- Closes one side of a robot's forearm over the wrist's belt or its cables, and completes the arm's rounded shape. The same opening exists on both sides.
- Datum: the rearmost screw, on the flat side of the casting. x runs toward the wrist.
- M4 screws at (0, 0), (102, ±52) and (170, ±46).
- The casting's edge runs from x −50 to 282, up to 140 mm wide; the cover continues its surface. A gasket holds the cover 1.7 mm off.
- Below it, heights from the flat: a motor shaft to 30 mm at x 58; two pulleys, 49 mm across, to 27 mm at x 58 and x 218, with their belt; on the other side cables to 33 mm, within 40 mm of x 128, and to 29 mm at x 39.
- Dust, splashes, knocks.
- 300 a year.

The surface curves both ways, so sheet metal would need forming dies, while a moulding gets the shape and its screw seats in one step. The shape is symmetrical about its length, so one tool serves both sides. ABS takes knocks and paint.

The shell is 3 mm thick and about 332 × 140 mm, rising to 45 mm over the cables and the belt. Its sides lean in by at least 1.5°, which carries on the casting's own draft and lets the part leave the mould. Apart from the low rim, only the tip toward the wrist has a flat, about 6 mm wide and 18 mm high, that stands upright outside and inside; it needs the same 1.5° before the mould is cut. The model still has this upright flat.

At the rear the surface meets the flat underside at about 19°, so a plain shell would run out to a knife edge, which fills badly and chips when knocked. The rim therefore ends on an upright face 1 mm high all round, which brings it in by about 3 mm at the rear and 0.3 mm at the sides. A face so low leaves the mould without draft. The gasket as now drawn would stand out by up to 1.5 mm at the rear, so its designer is asked to bring its rear end in by that much.

The five screws sit at the bottom of tapered wells, 8 mm wide at the foot, so no head stands out. Each well ends in a floor 6 mm thick that rests on the gasket. The bosses round the wells have walls of about 2 mm, thinner than the shell, to limit sink marks.

CAD program (CadQuery, mm):

```python
"""Forearm cover. Here the rearmost screw stands at x = 462, y = 0, and the cover's underside lies on z = 78; x runs toward the wrist, z outward. On the arm the gasket lifts it 1.7 mm off the casting's flat."""

import math
import cadquery as cq

CLEAR = 4.5  # M4 screws
SINK = 8


def grid(xs, ys):
    return [(x, y) for x in xs for y in ys]


def both(size):
    return -size, size


SHELL = 3
FORE = [(118, -77, 77, -77, 77, 2), (170, -70, 70, -70, 70, 2), (250, -62, 62, -62, 62, 2), (350, -61, 61, -61, 61, 2.1), (410, -66, 66, -78, 78, 2.5),
        (470, -74, 74, -104, 104, 3), (560, -78, 78, -120, 120, 3.3), (640, -72, 72, -123, 123, 3.4), (744, -64, 64, -122, 122, 3.4)]
FORE_TIP = (64, 0.76)
CHEEK_OUT = 78
COVER_EDGE = 1  # the height of the rim's blunt edge
COVER_POINTS = [(462, 0), *grid([564], both(52)), *grid([632], both(46))]


def section(x, y0, y1, z0, z1, n, slope):
    """The outline across X at x: y0 to y1 wide at z = 0, z0 to z1 high. n: 2 an ellipse, 6 nearly square. Both halves lean in from the middle by the draft."""
    y, half, edges = (y0 + y1) / 2, (y1 - y0) / 2, []
    for high in (z1, z0):
        lean = min(slope * abs(high), 0.6 * half)
        turns = [k * math.pi / 400 for k in range(401)]
        rise = [abs(math.sin(t)) ** (2 / n) if 0 < k < 400 else 0 for k, t in enumerate(turns)]
        fine = [cq.Vector(x, y + (half - lean * r) * math.copysign(abs(math.cos(t)) ** (2 / n), math.cos(t)), high * r) for t, r in zip(turns, rise)]
        run = [0]
        for a, b in zip(fine, fine[1:]):
            run.append(run[-1] + (b - a).Length)
        points = [fine[0]]
        for k in range(1, 12):
            s = run[-1] * k / 12
            i = sum(r <= s for r in run) - 1
            points.append(fine[i] + (fine[i + 1] - fine[i]) * ((s - run[i]) / (run[i + 1] - run[i])))
        points.append(fine[-1])
        ways = [cq.Vector(0, -lean, way * high).normalized() * (run[-1] / 12) for way in (1, -1)]
        edges.append(cq.Edge.makeSpline(points, tangents=ways, parameters=list(range(13)), scale=False))
    return cq.Wire.assembleEdges(edges)


def rounded(row, depth, keep):
    """Rows that close an end over depth, round as seen along Z. keep: the share of its height that is left at the tip."""
    x, y0, y1, z0, z1, n = row
    y, out = (y0 + y1) / 2, []
    for f in (0.12, 0.2, 0.3, 0.4, 0.5, 0.6, 0.7, 0.8, 0.87, 0.93, 0.97, 0.99, 1):
        fz = keep + (1 - keep) * f
        out.append((x + depth * (1 - math.sqrt(1 - f * f)), y + (y0 - y) * f, y + (y1 - y) * f, z0 * fz, z1 * fz, n))
    return out


def even(rows):
    """Rows at even steps, on curves that pass through the given ones and never overshoot them."""
    steps = [math.hypot(b[0] - a[0], max(abs(v - u) for u, v in zip(a[1:5], b[1:5]))) for a, b in zip(rows, rows[1:])]
    rates = [[(v - u) / h for u, v in zip(a, b)] for a, b, h in zip(rows, rows[1:], steps)]
    slopes = [rates[0], *([2 * p * q / (p + q) if p * q > 0 else 0 for p, q in zip(a, b)] for a, b in zip(rates, rates[1:])), rates[-1]]
    out, count = [], min(max(round(sum(steps) / 15), 14), 40)
    for i in range(count):
        s, k = i * sum(steps) / (count - 1), 0
        while k < len(steps) - 1 and s > steps[k]:
            s, k = s - steps[k], k + 1
        t, h = s / steps[k], steps[k]
        out.append([(1 + 2 * t) * (1 - t) ** 2 * a + t * (1 - t) ** 2 * h * p + t * t * (3 - 2 * t) * b + t * t * (t - 1) * h * q for a, b, p, q in zip(rows[k], rows[k + 1], slopes[k], slopes[k + 1])])
    return out


def body(rows, end, wall=0, draft=1.5):
    """A smooth solid along X through rows (x, y0, y1, z0, z1, n), widest at z = 0. end: (depth, keep) rounds that end. With wall: the room inside it."""

    def slope(rows, k, i):
        a, b = rows[max(k - 1, 0)], rows[min(k + 1, len(rows) - 1)]
        return (b[i] - a[i]) / (b[0] - a[0])

    rows = [(r[0], *(r[i] + wall * math.hypot(1, slope(rows, k, i)) * (1 if i % 2 else -1) for i in range(1, 5)), r[5]) for k, r in enumerate(rows)]
    rows = rows[:-1] + rounded((rows[-1][0] - wall, *rows[-1][1:]), wall - end[0], end[1])[::-1]
    rows = even(rows)
    steep = [min(math.hypot(1, max(abs(slope(rows, k, 1)), abs(slope(rows, k, 2)))), 4) for k in range(len(rows))]
    return cq.Solid.makeLoft([section(*row, math.tan(math.radians(draft)) * s) for row, s in zip(rows, steep)])


def cones(z, r1, r2, height):
    """Upright cones from z at the cover's screws."""
    cone = cq.Solid.makeCone(r1, r2, height)
    return cq.Workplane("XY", origin=(0, 0, z)).pushPoints(COVER_POINTS).eachpoint(lambda loc: cone.moved(loc), True)


# the room inside the cover, less the posts around its screws
forearm_cover_room = cq.Workplane(obj=body(FORE, FORE_TIP, SHELL)).cut(cones(CHEEK_OUT - 2, 6, 7, 50))

# the tapered wells in which the forearm cover's screws sit
screw_wells = cones(CHEEK_OUT + 6, SINK / 2, SINK / 2 + 0.8, 44)

side_holes = cq.Workplane("XY", origin=(0, 0, CHEEK_OUT)).pushPoints(COVER_POINTS).circle(CLEAR / 2).extrude(6)

part = (
    cq.Workplane("XY", origin=(600, 0, CHEEK_OUT + COVER_EDGE))
    .box(400, 300, 100, centered=(True, True, False))
    .intersect(cq.Workplane(obj=body(FORE, FORE_TIP)))
)
rim = cq.Solid.extrudeLinear(part.faces("<Z").val(), cq.Vector(0, 0, -COVER_EDGE))  # straight down to the underside, so that no knife edge is left

result = part.union(cq.Workplane(obj=rim)).cut(forearm_cover_room).cut(screw_wells).cut(side_holes)
```
